- Sits in a circular T-slot and lets a swivel stop be clamped at any angle.
- Datum: the slot's centre, and the underside of its lips.
- The slot's opening runs from radius 31.25 to 39.75 mm. Below the lips it is free from radius 27 to 47, and 11 mm deep. The outer lip is part of a ring that is screwed on after this piece is laid in.
- One M8 screw, at radius 35.5, comes through the stop and reaches 8 mm below the lips' underside. It is tightened to 25 N m, about 15.6 kN.
- A finger on the stop, 8.3 mm wide, reaches 6.5 mm below the lips. It starts 10° round from the screw, clockwise on half of the stops and anticlockwise on the others, and must find this piece and keep it from turning before the screw bites.
- Stop blows of up to about 85 N m are held by friction alone.
- 3,000 a year are needed.

The piece is a short bridge: the screw pulls at its middle, and the lips hold both sides. That makes it a flat shape with one thread, laser-cut from tempered 42CrMo4 plate, then drilled and tapped.

It is 10 mm thick in the 11 mm slot, so it lies loose until clamped. It spans radius 27.4 to 46.5 and bears on both lips. Held at the lips' edges, 8.5 mm apart, it bends with 15,600 x 8.5 / 4 = 33 N m; the section through the hole, 10 mm thick and 4.6 + 1.9 = 6.5 mm wide, with the 1.9 mm next to the fork, sees at most about 305 MPa. Mild steel could yield, hence the tempered plate.

One end runs on to 18° and is cut out as a fork, 8.9 mm wide, from 9.5°. The stop's finger drops into it with 0.3 mm a side and keys the piece. The hole is chamfered on both faces, so a screw starts from either side.

The part in build123d (millimetres):

```python
"""Clamp piece. It bridges the T-slot behind its lips, and its fork takes the stop's finger.

X is the axis of the circular slot. x = 0 is the middle of the piece's thickness, 5 mm below the lips' underside once it is clamped.
"""

import math
from build123d import *

edge = 0.5
drill_angle = 140
track_r, track_w = 35.5, 8.5  # the circular T-slot in which the stops are clamped
holder_screw = 8
finger_angle = 10
fork_play = 0.2
clamp_t, clamp_r, clamp_angle = 10, (27.4, 46.5), 14


def sin(angle):
    return math.sin(math.radians(angle))


def cos(angle):
    return math.cos(math.radians(angle))


def tan(angle):
    return math.tan(math.radians(angle))


def polar(r, angle):
    """(y, z) at that radius and angle from the top."""
    return (r * sin(angle), r * cos(angle))


def across(x, way=1):
    """The plane across the axis at x, with (y, z) as its coordinates; way -1 looks to the rear, with (y, -z)."""
    return Plane.YZ.offset(x) if way > 0 else Plane(origin=(x, 0, 0), x_dir=(0, 1, 0), z_dir=(-1, 0, 0))


def on_face(x, way, spots):
    """Places for holes at (y, z) in the face at x that looks that way."""
    return [across(x, way).location * Location((y, way * z)) for y, z in spots]


def point_of(d):
    return d / 2 / tan(drill_angle / 2)


def bored(*steps, point=False, mouth=0, above=1):
    """The room of a hole below z = 0: steps of (diameter, depth), with a drill's point and a 90 degree mouth."""
    first = steps[0][0] / 2
    outline = [(0, above), (max(first, mouth / 2 + above if mouth else 0), above)]
    if mouth:
        outline.append((first, first - mouth / 2))
    for (d, depth), following in zip(steps, [*steps[1:], None]):
        outline.append((d / 2, -depth))
        if following:
            outline.append((following[0] / 2, -depth))
    outline.append((0, -steps[-1][1] - point * point_of(steps[-1][0])))
    with BuildPart() as room:
        with BuildSketch(Plane.XZ):
            Polygon(*outline, align=None)
        revolve(axis=Axis.Z)
    return room.part


def sector(inner, outer, start, end):
    """A piece of a ring between two angles from the top."""
    middle = (start + end) / 2
    with BuildSketch() as sketch:
        with BuildLine():
            ThreePointArc(polar(inner, start), polar(inner, middle), polar(inner, end))
            Line(polar(inner, end), polar(outer, end))
            ThreePointArc(polar(outer, end), polar(outer, middle), polar(outer, start))
            Line(polar(outer, start), polar(inner, start))
        make_face()
    return sketch.sketch


fork_r = (track_r - track_w / 2 - fork_play, track_r + track_w / 2 + fork_play)
fork_start, fork_end = finger_angle - 0.5, clamp_angle + 4

with BuildPart() as clamp:
    with BuildSketch(across(0)):
        add(sector(*clamp_r, -clamp_angle, fork_end))
        add(sector(*fork_r, fork_start, 90), mode=Mode.SUBTRACT)
    extrude(amount=clamp_t / 2, both=True)
    for way in (1, -1):
        with Locations(on_face(way * clamp_t / 2, way, [(0, track_r)])):
            add(bored((holder_screw, clamp_t), mouth=holder_screw + 2 * edge), mode=Mode.SUBTRACT)

result = clamp.part
```
